At the tail of a small quadcopter a video aerial must stand clear of the frame and survive crashes. The same piece anchors the battery leads. Datum: craft centre, x rearward; heights from the top deck's underside, mm.

- Two hexagonal posts, 4 across flats, stand at (39.5, ±9) below the deck. The piece slides on from above before the deck goes on, and must stay up against it.
- Aerial: 5 in diameter, leaning back at 51° above level. Its axis passes x = 48.5 at 4.5 below the deck.
- Rear propellers, radius 38 about (50.2, ±50.2), sweep about 0.7 above the deck's underside. Keep 2 clear.
- Two 2.2 battery leads run rearward side by side under the deck and are tied down at x = 33. A 20 N pull must stop there.
- Room for two upright 2 mm tubes for other aerials.
- Dry outdoor use; 20,000 a year.

TPU bends in a crash and springs back, and it grips by stretch: hexagonal collars of 3.8 mm on the 4 mm posts, and a 4.75 mm bore on the 5 mm aerial. No screws are needed.

The collars are 4.5 mm high. The inner half of each one's rim is flat and stops under the deck. The outer half falls away at 20°, which leaves 2.4 mm to the blades; a flat rim would leave 1.8 mm.

The leads lie on a tongue 1.5 mm thick, with a neck 4.4 mm wide for the tie. A rearward pull draws the tie against the shoulder behind the neck, which passes the load on to the collars. How far the soft tongue gives at 20 N, and the tie's grip, are to be tested. Two ears with 2 mm bores take the extra tubes.

It is injection moulded with 1° of draft on its upright outer walls. A slanting bore would normally need a slide. Here a window under it lets the two mould halves meet in the bore, on a face that leans 4° so that they shut without scraping.

The model, in CadQuery:

```python
"""Aerial holder. Its underside lies on z = 0."""

import math
import cadquery as cq

REAR_POST = (39.5, 9)
HOLDER_H, HOLDER_DRAFT, COLLAR_D, COLLAR_AF = 4.5, 1, 6, 3.8
COLLAR_SLOPE = 20  # degrees by which the outer half of each collar's rim falls away from the rear blades' tips
HOLDER_EAR, HOLDER_EAR_D, HOLDER_EAR_BORE = (44.3, 7.3), 4.6, 2  # for the tubes of a receiver's aerials
AERIAL_X, AERIAL_SLOPE = 48.5, 51  # where its axis leaves the holder's underside, degrees above level
HOLDER_WEB = [(AERIAL_X - 0.3, 2.8), (45.4, 7.8), (41, 10), (40.6, 7.2), (43.8, 3.8)]
BOSS_D, BOSS_L, BOSS_BORE = 8, 5.4, 4.75
SHUT_OFF = 4  # degrees by which the rear wall of the window under the bore leans, where the mould's halves shut on each other
TONGUE_W = 4.4
TONGUE_T = 1.5
TONGUE = [(37.5, 0, 0), (37.5, 4, 1), (40, 6.5, 0), (37.2, 8.6, 0), (34.2, 5, 1), (34.2, TONGUE_W / 2, 0), (31.8, TONGUE_W / 2, 0), (31.8, 3, 0.5), (30.3, 3, 0.5), (30.3, 0, 0)]
BOSS_END = (AERIAL_X + BOSS_L * math.cos(math.radians(AERIAL_SLOPE)), BOSS_L * math.sin(math.radians(AERIAL_SLOPE)))
BOSS_WINDOW = [(AERIAL_X, 0), (BOSS_END[0] + BOSS_END[1] * math.tan(math.radians(SHUT_OFF)), 0), BOSS_END]


def rounded(corners):
    """A closed outline with its own radius at each corner."""
    points = [corner[:2] for corner in corners]
    sketch = cq.Sketch().polygon([*points, points[0]])
    for x, y, radius in corners:
        if radius:
            sketch = sketch.vertices(cq.selectors.NearestToPointSelector((x, y, 0))).fillet(radius).reset()
    return sketch


def symmetric(half):
    """The outline that a half at +y and its mirror image make."""
    return rounded([c for c in half if c[1] or c[2]] + [(x, -y, r) for x, y, r in reversed(half) if y])


axis = cq.Plane(
    origin=(AERIAL_X, 0, 0),
    xDir=(0, 1, 0),
    normal=(math.cos(math.radians(AERIAL_SLOPE)), 0, math.sin(math.radians(AERIAL_SLOPE))),
)
collars, ears = ([(x, y), (x, -y)] for x, y in (REAR_POST, HOLDER_EAR))
lean = HOLDER_H * math.tan(math.radians(HOLDER_DRAFT))

boss = (
    cq.Workplane(axis)
    .circle(BOSS_D / 2)
    .extrude(BOSS_L, both=True)
    .intersect(
        cq.Workplane("XY", origin=(AERIAL_X, 0, 0))
        .box(4 * BOSS_D, 4 * BOSS_D, 4 * BOSS_D, centered=(True, True, False))
    )
)
web = (
    cq.Workplane("XY")
    .polyline(HOLDER_WEB + [(x, -y) for x, y in reversed(HOLDER_WEB)])
    .close()
    .extrude(HOLDER_H - 0.5, taper=HOLDER_DRAFT)
)
tongue = cq.Workplane("XY").placeSketch(symmetric(TONGUE)).extrude(TONGUE_T, taper=HOLDER_DRAFT)
posts = cq.Workplane("XY").pushPoints(collars).circle(COLLAR_D / 2).extrude(HOLDER_H, taper=HOLDER_DRAFT)
holder = boss.union(web).union(tongue).union(posts)

for side in (1, -1):
    holder = holder.cut(
        cq.Workplane("XY")
        .box(COLLAR_D, 2 * COLLAR_D, HOLDER_H, centered=(True, True, False))
        .rotate((0, 0, 0), (1, 0, 0), -side * COLLAR_SLOPE)
        .translate((REAR_POST[0], side * REAR_POST[1], HOLDER_H))
    )

holder = (
    holder
    .union(cq.Workplane("XY").pushPoints(ears).circle(HOLDER_EAR_D / 2).extrude(HOLDER_H, taper=HOLDER_DRAFT))
    .cut(cq.Workplane("XY").pushPoints(collars).polygon(6, COLLAR_AF / math.cos(math.radians(30))).extrude(HOLDER_H))
    .cut(cq.Workplane("XY").pushPoints(ears).circle(HOLDER_EAR_BORE / 2 + lean).extrude(HOLDER_H, taper=HOLDER_DRAFT))
    .cut(cq.Workplane(axis).circle(BOSS_BORE / 2).extrude(1.5 * BOSS_L, both=True))
)

# window under the bore, so that the two mould halves form it without a slide
window = cq.Workplane("XZ").polyline(BOSS_WINDOW).close().extrude(BOSS_BORE / 2 + 0.05, both=True)

result = holder.cut(window)
```
